- Outer wall of a track pod; it hangs from the deck and carries one end of the drive axle.
- Datum: drive axle centre; y toward the idler, z up.
- Deck underside: z = 172, from y = -84 to 807.
- Axle bearing housing: slides in from -y. Its tongue is 28 wide with an end of 20.5 radius; four M6 screws on a 46 square.
- Roller frame: four M12 bolts at y = 157, 294, 431, 568, z = 68.
- Chain guard: two 12 mm posts at (20.9, 50.9) and (57.3, 139.7); an M6 screw between them at (39.1, 95.3).
- Keep reachable from outside: wheel screws at y = 187 to 598, z = -55, and at (772, 35); tension bolt at y = 656 to 697, z = 35; bolts under the deck at y = 56 to 136, 260, 380, 464, 674.
- Load: 5.9 kN at the axle, mostly upward.
- Mud and stones. 60 a year.

This is a flat part with many openings, so it is laser cut from 5 mm S355 and welded to the deck.

A keyhole open toward -y lets the complete axle slide in: a 28.2 mm slot ends in a 41.2 mm hole, 0.1 mm clear of the tongue on each side. Round it the plate drops to z = -41, enough to back the housing and its four screws.

Along the road wheels the lower edge runs at z = -2, well above their screws. A notch up to z = 75 opens the tension bolt to a spanner, and the tail rises clear of the idler's screw. Four notches in the top edge, 14 mm deep, let a spanner reach the bolts under the deck.

The guard posts are welded into 12.3 mm holes. The screw between them gets an M6 thread in the plate itself. Edges are broken 0.3 mm before coating; keyhole and thread are masked.

The model, in build123d:

```python
"""Outer side plate.

The brief's y and z are x and y here, and the drive axle's centre is at (-352, 140); the thickness runs along z.
"""

from functools import cache
from math import cos, radians, sin
from build123d import *

LEFT, RIGHT = SIDES = (-1, 1)
LEG_Y = 403
CLEAR = {3: 3.4, 4: 4.5, 5: 5.5, 6: 6.6, 8: 9, 10: 11, 12: 13}  # ISO 273 clearance holes
FOOT_L = 85
FOOT_Y = 9.5
PLATE = 5
DECK_Z = 317
UNDER_DECK = DECK_Z - PLATE
NOSE_Y, TAIL_Y = -LEG_Y + FOOT_Y - FOOT_L / 2, LEG_Y + FOOT_Y + FOOT_L / 2
SKIRT_Z, EAR_Z, NOTCH_Y, NOTCH_Z = 138, 99, 296, 215
SPANNER_SLOTS, SPANNER_SLOT_H = [(-336, -211), (-123, -85), (12, 131), (325, 362)], 14
PIN_Z, PIN_FIRST = 208, -195
AXLE_Y, AXLE_Z = -352, 140
WHEEL_PITCH = 137
STATIONS = 4
PIN_YS = [PIN_FIRST + k * WHEEL_PITCH for k in range(STATIONS)]
CARRIER_D, CARRIER_SQUARE = 78, 46
TONGUE_W = 28
TONGUE_R = 20.5
TONGUE_PLAY = 0.2
CARRIER_HOLES = [(a * CARRIER_SQUARE / 2, b * CARRIER_SQUARE / 2) for a in (-1, 1) for b in (-1, 1)]
GUARD_LEAN = 22.3
GUARD_POSTS = (55, 151)
GUARD_ANGLE = 90 - GUARD_LEAN
POST_D = 12
NIP_SCREW = sum(GUARD_POSTS) / 2
BASE = (Align.CENTER, Align.CENTER, Align.MIN)
CUT = Mode.SUBTRACT


def polar(r, angle, about=(0, 0)):
    return about[0] + r * cos(radians(angle)), about[1] + r * sin(radians(angle))


def disc(d, z0, z1, at=((0, 0),), mode=Mode.ADD):
    """Round bosses or holes along z, in the part being built."""
    with Locations(*[(x, y, z0) for x, y in at]):
        Cylinder(d / 2, z1 - z0, align=BASE, mode=mode)


def holes(d, at):
    """Round holes, in the sketch being drawn."""
    with Locations(*at):
        Circle(d / 2, mode=CUT)


def outline(corners, plane=Plane.XY):
    """A closed sketch through corners (x, y) or (x, y, radius)."""
    with BuildSketch(plane) as shape:
        Polygon(*[c[:2] for c in corners], align=None)
        for x, y, r in (c for c in corners if len(c) == 3):
            fillet(shape.vertices().sort_by_distance((x, y, 0))[0], r)
    return shape.sketch


def plate(sketch, thickness):
    with BuildPart() as part:
        extrude(sketch, thickness, dir=(0, 0, 1))
    return part.part


POST_AT = [polar(r, GUARD_ANGLE, (AXLE_Y, AXLE_Z)) for r in GUARD_POSTS]
NIP_SCREW_AT = polar(NIP_SCREW, GUARD_ANGLE, (AXLE_Y, AXLE_Z))


@cache
def make_inner_side_plate():
    ear_y = AXLE_Y - CARRIER_D / 2 - 2
    with BuildSketch() as shape:
        add(outline([(NOSE_Y, UNDER_DECK), (NOSE_Y, 172, 40), (ear_y, 172), (ear_y, EAR_Z, 23), (-303, EAR_Z, 20), (-270, SKIRT_Z, 15),
                     (NOTCH_Y, SKIRT_Z, 5), (NOTCH_Y, NOTCH_Z, 5), (372, NOTCH_Z, 8), (396, 196, 20), (TAIL_Y, 232, 8), (TAIL_Y, UNDER_DECK)]))
        for y0, y1 in SPANNER_SLOTS:
            with Locations(((y0 + y1) / 2, UNDER_DECK)):
                RectangleRounded(y1 - y0, 2 * SPANNER_SLOT_H, 4, mode=CUT)
        with Locations((ear_y, AXLE_Z)):  # a keyhole: the drive axle slides in from the nose
            Rectangle(2 * (AXLE_Y - ear_y), TONGUE_W + TONGUE_PLAY, mode=CUT)
        holes(2 * TONGUE_R + TONGUE_PLAY, [(AXLE_Y, AXLE_Z)])
        fillet([shape.vertices().sort_by_distance((ear_y, AXLE_Z + s * TONGUE_W / 2, 0))[0] for s in SIDES], 3)
        holes(CLEAR[6], [(AXLE_Y + a, AXLE_Z + b) for a, b in CARRIER_HOLES])
        holes(CLEAR[12], [(y, PIN_Z) for y in PIN_YS])
    return plate(shape.sketch, PLATE)


@cache
def make_outer_side_plate():
    with BuildPart() as side:
        add(make_inner_side_plate())
        disc(POST_D + 0.3, 0, PLATE, POST_AT, CUT)  # the guard's posts are welded in
        disc(6, 0, PLATE, [NIP_SCREW_AT], CUT)  # M6 for the nip guard
    return side.part


result = make_outer_side_plate()
```
